Each of a robot's four feet stands on a pedestal's top plate, well inside the wall that carries the plate. A bracket under each foot has to bring its load out to the wall.

Measured from the pedestal's upright axis and the plate's underside:
- the plate is mild steel, 40 mm thick, with a manhole of 200 mm radius in its middle;
- the wall is mild steel, 15 mm thick, with its inner face at a radius of 685 mm;
- a weld may run round the corner between plate and wall;
- two M20 holes come through the plate at 400 mm out, each 28 mm to one side of the foot's centre line, and must stay free;
- the foot presses or pulls with up to 60 kN, centred about 400 mm out.

The manhole must stay usable. The yearly need is 600, for a dry, closed space.

A flat upright plate on the foot's centre line does this with the least metal. It is laser cut from S235 and welded to plate and wall. At 15 mm thick it leaves 10.5 mm on each side to the M20 threads, enough for a weld.

Its top edge runs from 245 to 660 mm out, so it passes right under the foot and ends 45 mm short of the manhole. The load acts 285 mm from the wall: 60 kN × 285 mm = 17 kN m. The bracket reaches 400 mm down, of which 375 mm meets the wall, and there it sees 17 kN m / (15 × 375² / 6) = 49 MPa, even without help from the top plate.

Toward the axis the moment fades, so the lower edge slopes up to a 50 mm end. The upper outer corner is cut off by 25 mm to clear the weld between plate and wall.

The part in CadQuery (millimetres):

```python
"""Pedestal gusset: x runs outward and is 0 at the wall's inner face, y runs up and is 0 at the top plate's underside, and z runs through the thickness."""

import cadquery as cq

SHELL_T = 15
GUSSET_L, GUSSET_H = 440, 400

result = (
    cq.Workplane("XY")
    .polyline([(0, -25), (-25, 0), (-GUSSET_L, 0), (-GUSSET_L, -50), (-50, -GUSSET_H), (0, -GUSSET_H)])
    .close()
    .extrude(SHELL_T)
)
```
